A motion controller rides on a cart's shelf in a flat box. Design the lower half: floor, front and back. The lid closes the top and both ends. Its inside is 187 mm from end to end and 220 mm from front to back, and its top lies 66.5 mm above the tray's underside.

The board is 170 × 110 mm, with five motor drivers that need air. It stands on six M3 pillars, 80 mm apart along the box and 100 mm across, centred 10 mm in front of the middle. Four taller pillars, at ±84 and ±98 mm, hold the lid.

Front: one M16 cable gland and a USB panel socket with M3 screws 29 mm apart. Back: two M16 glands, one M20 gland and an M4 earth stud, which needs bare metal. Five boxes a year.

At five a year a folded sheet beats any moulded box: one laser blank with every opening in it, and two bends. I use 1.5 mm aluminium 5052, which folds without cracking at an inside radius of 1.5 mm.

The tray is a U, 220 mm from front to back and 184 mm long, so the lid's folded ends pass with 1.5 mm to spare on each side. Its walls are 66 mm high and stop 0.5 mm under the lid, so the lid rests on its pillars and not on the sheet's edges.

All glands, the USB window and the vents sit on one line, 50 mm up. That is well above the board, so cables come in over it and turn down to their plugs. The gland holes are 16.3 and 20.3 mm.

Ten vent slots, 5 × 16 mm, fill the front wall on both sides of its gland. The tray is powder coated, with the earth stud's place masked.

The blank also has 13 screw holes; without them neither the board, the lid, the USB socket nor the earth stud could be fastened. With x along the box and y to the back, both from the floor's middle, they are:

- Floor, 3.4 mm: six for the board at x = -80, 0 and 80, y = -60 and 40, and four for the lid's pillars at x = ±84, y = ±98.
- Front wall, 3.4 mm: two for the USB socket at x = 45.5 and 74.5, 50 mm up.
- Back wall, 4.5 mm: one for the earth stud at x = 17, 18 mm up.

The part in FreeCAD (millimetres):

```python
"""Box tray."""

import FreeCAD as App
import Part
from FreeCAD import Vector

BOX_L = 190
BOX_W = 220
BOX_IN = 65
BOX_T = 1.5
TRAY_L, TRAY_H = BOX_L - 4 * BOX_T, BOX_IN + BOX_T - 0.5
BOARD_PLUGS = {"J1": (0, -36), "J2": (-75.5, 40), "J3": (-24, 44), "J4": (58, 42), "USB": (66, -55)}
GLAND_Z = 50
GLAND_PLAY = 0.3
GLAND = (16, 19)
LARGE_GLAND = (20, 24)
BOX_GLANDS = (("Cable gland", 0, -1), ("Harness gland", BOARD_PLUGS["J3"][0], 1), ("Cable gland", BOARD_PLUGS["J4"][0], 1), ("Cable gland", -60, 1))  # supply, motors, signals, stop
GLAND_HOLES = {"Cable gland": GLAND[0] + GLAND_PLAY, "Harness gland": LARGE_GLAND[0] + GLAND_PLAY}
VENT_XS, VENT = [*range(-66, -17, 8), *range(18, 35, 8)], (5, 16)
USB_AT = (60, GLAND_Z)
USB_WINDOW = (15, 14)
USB_SCREWS = 29
EARTH_STUD_AT = (17, 18)
BOX_PILLARS = (168, 196)
BOARD_Y, BOARD_HOLES = -10, (160, 100)
CLEAR = {2.5: 2.9, 3: 3.4, 4: 4.5, 5: 5.5, 6: 6.6}
Y = Vector(0, 1, 0)
Z = Vector(0, 0, 1)
SCREWS = [  # where each hole starts, 0.5 outside the sheet, which way it runs, and its screw's thread
    *[(Vector(i * BOARD_HOLES[0] / 2, BOARD_Y + j * BOARD_HOLES[1] / 2, -0.5), Z, 3) for i in (-1, 0, 1) for j in (-1, 1)],  # board's pillars
    *[(Vector(i * BOX_PILLARS[0] / 2, j * BOX_PILLARS[1] / 2, -0.5), Z, 3) for i in (-1, 1) for j in (-1, 1)],  # lid's pillars
    *[(Vector(USB_AT[0] + i * USB_SCREWS / 2, -BOX_W / 2 - 0.5, USB_AT[1]), Y, 3) for i in (-1, 1)],  # USB socket
    (Vector(EARTH_STUD_AT[0], BOX_W / 2 + 0.5, EARTH_STUD_AT[1]), Y * -1, 4),  # earth stud
]


def trough(length, width, bottom, top, radius):
    """A block along x, rounded at its two long bottom edges."""
    box = Part.makeBox(length, width, top - bottom, Vector(-length / 2, -width / 2, bottom))
    return box.makeFillet(radius, [e for e in box.Edges if e.BoundBox.XLength > 1 and e.CenterOfMass.z < bottom + 0.01])


def folded_u(length, width, height, t):
    """A sheet with two flanges folded up at an inner radius of one thickness."""
    return trough(length, width, 0, height, 2 * t).cut(trough(length, width - 2 * t, t, height, t))


def window(x, z, width, height, radius):
    """Cutter for a rounded window in the near wall."""
    box = Part.makeBox(width, 3 * BOX_T, height, Vector(x - width / 2, -BOX_W / 2 - BOX_T, z - height / 2))
    return box.makeFillet(radius, [e for e in box.Edges if e.BoundBox.YLength > 1])


tray = folded_u(TRAY_L, BOX_W, TRAY_H, BOX_T)

# near wall: vents and USB socket
cutters = [window(x, GLAND_Z, *VENT, 2) for x in VENT_XS]
cutters.append(window(*USB_AT, *USB_WINDOW, 2))

for piece, x, s in BOX_GLANDS:
    cutters.append(Part.makeCylinder(GLAND_HOLES[piece] / 2, 3 * BOX_T, Vector(x, s * (BOX_W / 2 + BOX_T), GLAND_Z), Y * -s))

for at, way, d in SCREWS:
    cutters.append(Part.makeCylinder(CLEAR[d] / 2, BOX_T + 1, at, way))

result = tray.cut(cutters)
Part.show(result)
```
